Balls of 229 mm roll into the robot's mouth and must go left or right of a padded nose. You're designing the upright behind the padding.

All heights are from the floor. A keel of 25.4 mm square 6063 tube ends in a forward-facing cut at 149.3 to 174.7 mm; the post is carried by that end alone. In front of the post goes a foam tube, 63.5 mm across and 150 mm long, from 80 to 230 mm. Two cable ties, 4.8 mm wide, hold it at 115 and 195 mm, each passing round foam and post. Another foam tube, 63.5 mm across and 258 mm long, is tied under the keel, from 85.8 to 149.3 mm; it reaches 24.7 mm forward of the keel's end.

Allow 100 N from a ball at its mid-height, 114.5 mm. The deck's underside is at 275.7 mm. The robot is a single build.

A ball touches the foam 114.5 mm up, so the post has to reach below that, and both ties need post behind them. I run it from 95 to 215 mm, 120 mm long. That leaves over 17 mm beyond each tie, and the foam overhangs by 15 mm at both ends, so a ball meets foam before metal.

The post needs room that the foam under the keel would fill: at 258 mm long, that foam takes up 24.7 mm of the post's 25.4 mm depth. The post can't stop higher, so I'm asking the foam's designer to cut 27 mm off its front end, leaving 231 mm, with the rear end where it is. It then clears the post by 2.3 mm and the lower tie's 1 mm band by 1.3 mm.

Square tube of 25.4 mm matches the keel's end for a weld all round and gives the foam a flat back. With a 1.5 mm wall, 100 N acting 35 mm below the keel causes only about 3 MPa.

The material is 6063-T6, like the keel it is welded to. The post is simply sawn square. It needs no holes: the ties go round it, its own ends are open, and the keel's bore vents through the keel's open rear end.

CAD program (build123d, mm):

```python
"""Nose post."""

import math
from build123d import *

LOW = (Align.CENTER, Align.CENTER, Align.MIN)
CUT = Mode.SUBTRACT
TUBE = 25.4
WALL = 1.5
SLEEVE_HOLE = 10.3
NOSE_POST_Z = (95, 215)


def polar(r, angle):
    return Vector(r * math.cos(math.radians(angle)), r * math.sin(math.radians(angle)))


def cross_hole(d, z, r0, r1, angle=0):
    """A hole square to z, from r0 to r1 off the axis."""
    with Locations(Plane(polar(r0, angle) + (0, 0, z), z_dir=polar(1, angle))):
        Cylinder(d / 2, r1 - r0, align=LOW, mode=CUT)


def cross_slot(width, z, travel, x):
    """A slot along z in the tube's wall that begins at x."""
    with BuildSketch(Plane((x, 0, z), x_dir=(0, 0, 1), z_dir=(1, 0, 0))) as slot:
        SlotCenterToCenter(travel, width)
    extrude(slot.sketch, amount=WALL, mode=CUT)


def square_tube(start, end, through=(), near=(), beside=(), bolted=(), across=(), slots=(), side=TUBE, wall=WALL):
    """A sawn tube along z. Holes are (diameter, z): through both walls along x, in the +x wall, in the +y wall, through with a sleeve's hole in the +x wall,
    or through along y. Slots are (width in the +x wall, width in the -x wall, z, travel)."""
    with BuildPart() as tube:
        with BuildSketch(Plane.XY.offset(start)):
            Rectangle(side, side)
            Rectangle(side - 2 * wall, side - 2 * wall, mode=CUT)
        extrude(amount=end - start)
        for d, z in (*through, *bolted):
            cross_hole(d, z, -side, side)
        for d, z in (*near, *[(SLEEVE_HOLE, z) for _, z in bolted]):
            cross_hole(d, z, 0, side)
        for d, z in beside:
            cross_hole(d, z, 0, side, 90)
        for d, z in across:
            cross_hole(d, z, -side, side, 90)
        for near_width, far_width, z, travel in slots:
            cross_slot(near_width, z, travel, side / 2 - wall)
            cross_slot(far_width, z, travel, -side / 2)
    return tube.part


result = square_tube(*NOSE_POST_Z)
```
